Roof sheet for a 400 V switchboard cabinet, indoors in a substation's switch room.

The cabinet is 800 mm wide and 600 mm deep over its side walls and flanges, and touches its neighbours, so nothing may overhang. The side walls and back end at 1998 mm above the foot; the finished height is 2000 mm. All of them are 2 mm sheet, and the side walls have flanges along the front and rear.

Copper bars and breakers warm the air inside. Cool air enters through slots at the foot of the door, 145 cm² in all, and has to leave through this sheet without a fan. No finger, taken as 12 mm thick, may get in. The uppermost live busbars run across the cabinet 195 to 205 mm in front of its rear face, and no opening may lie over them.

The sheet carries no equipment. We need 80 a year.

With no equipment on it, this sheet only has to close the cabinet and let warm air out. A flat piece of 2 mm S235, 800 x 600 mm, is enough. It lies on the edges of the side walls and back, is welded to them, and brings the height to 2000 mm. It ends flush all round, so the neighbouring cabinets can touch. It is laser-cut and powder-coated with the cabinet.

The outlet should not throttle the inlet. Nineteen slots, each 10 mm wide and 90 mm long, give 19 x 8.8 = 167 cm², more than the 145 cm² in the door. At 10 mm they are too narrow for a finger.

The slots stand in one row, 30 to 120 mm from the rear edge. Their front ends are 75 mm behind the busbars, so a screw dropped through one does not land on those bars. With a pitch of 30 mm, 20 mm of steel remains between slots.

CAD program (build123d, mm):

```python
"""LV top. The origin is the middle of its upper face, 2000 above the cabinet's foot; +y points to the rear."""

from build123d import *

CASE_T = 2
LV_W = 800
LV_D = 600
PLANES = {"X": (Plane.YZ, 1), "Y": (Plane.XZ, -1), "Z": (Plane.XY, 1)}  # a sketch's axes: y z, x z, x y
CUT = Mode.SUBTRACT
ORIGIN = [(0, 0)]


def grid(us, vs):
    return [(u, v) for u in us for v in vs]


def rects(w, h, at=ORIGIN, r=0):
    with BuildSketch() as s:
        with Locations(*at):
            RectangleRounded(w, h, r) if r else Rectangle(w, h)
    return s.sketch


def slots(length, w, at=ORIGIN, angle=0):
    with BuildSketch() as s:
        with Locations(*at):
            SlotCenterToCenter(length, w, rotation=angle)
    return s.sketch


def prism(axis, sketch, start, end, mode=Mode.ADD):
    """Extrudes a sketch along an axis of the part that is being built."""
    plane, sign = PLANES[axis]
    extrude(plane.offset(sign * start) * sketch, amount=end - start, dir=plane.z_dir * sign, mode=mode)


w = LV_W
d = LV_D

with BuildPart() as p:
    prism("Z", rects(w, d), -CASE_T, 0)
    prism("Z", slots(80, 10, grid(range(-270, 271, 30), [d / 2 - 75]), 90), -CASE_T, 0, CUT)

result = p.part
```
